This part ends the turret's rotation on a small robot: it hits a fixed buffer at 172° either way from zero. Datum is the turret's axis, with x pointing radially out along the part.

It lies in a slot in the turret's underside, 56 mm wide and 10 mm deep, with two M6 threads in the slot's floor at x = 67, y = ±18. Nothing may stand below the slot, because the base is 2 mm away. Inside radius 57 there is a reducer. The turret's own outside radius is 78, and only what strikes the buffer should project beyond it.

The buffer is a polyurethane bush, 18 mm across, on a pin at radius 94. In a runaway the pin yields at 9 kN, and this part must outlast it. Oil mist; 150 a year.

The pin is meant to bend and the block isn't, so I cut the block from 10 mm S355 plate by laser, then drill, counterbore and blacken it.

The body is 55.6 mm wide and fits the 56 mm slot, so the slot takes the side force. The M6 screws take the twist, 9 kN × 21 / 36 = 5.3 kN each; their heads are sunk. The body runs from x = 58, just clear of the reducer, to 73, and its rounded corners end 0.4 mm outside the turret's radius, where the tooth's root begins. They touch nothing there, since the buffer starts at radius 85.

From there a tooth reaches out to 98. Contact at exactly 172° either way makes it 8.2 mm wide at the pin's radius. Each flank is a hollow of 9.5 mm radius in which the buffer beds, and it widens the tooth toward its root. At 9 kN the worst section, about 11 mm wide and 5 mm from the load, sees 46 N m / 206 mm³ = 220 MPa, against a yield of 355.

The model, in OpenSCAD:

```openscad
// Stop block, drawn upside down: z = 0 lies on the slot's floor, and z points down, toward the base.

$fn = 96;
eps = 0.01;

CLEARANCE = 6.6;  // M6
HEAD = 10;
STOP_RADIUS = 94;
STOP_TURN = 172;
BUFFER = [18, 22];
STOP_BLOCK = [56, 10];  // width and height
STOP_BLOCK_X = [58, 73, 98];  // heel, shoulder and tip
STOP_BLOCK_SCREWS = [[67, -18], [67, 18]];

function polar(radius, angle) = radius * [cos(angle), sin(angle)];

// Plain holes, down from z. With head, z is the floor of a counterbore of that diameter, which reaches up by sunk.
module drilled(z, spots, d, depth, head = 0, sunk = 0) {
    for (spot = spots) translate([spot[0], spot[1], z]) {
        translate([0, 0, -depth - eps]) cylinder(d = d, h = depth + 2 * eps);
        if (head > 0) cylinder(d = head, h = sunk + eps);
    }
}

// It lies in a slot of the turret's foot, which takes the blow; the buffer beds in either flank of its tooth.
module stop_block_outline() {
    heel = STOP_BLOCK_X[0];
    shoulder = STOP_BLOCK_X[1];
    tip = STOP_BLOCK_X[2];
    half = STOP_BLOCK[0] / 2 - 0.2;
    flank = BUFFER[0] / 2 + 0.5;
    stop = polar(STOP_RADIUS, 180 - STOP_TURN);
    tooth = stop[1] - BUFFER[0] / 2;
    bed = [for (i = [0:24]) [stop[0], tooth + flank] + polar(flank, 180 + 90 * i / 24)];
    side = concat([[heel, half], [shoulder, half]], bed, [[tip, tooth]]);

    offset(r = 2) offset(delta = -2)
        polygon(concat(side, [for (i = [len(side) - 1:-1:0]) [side[i][0], -side[i][1]]]));
}

difference() {
    linear_extrude(STOP_BLOCK[1]) stop_block_outline();
    drilled(3.5, STOP_BLOCK_SCREWS, CLEARANCE, 3.5, HEAD + 1, STOP_BLOCK[1] - 3.5);
}
```
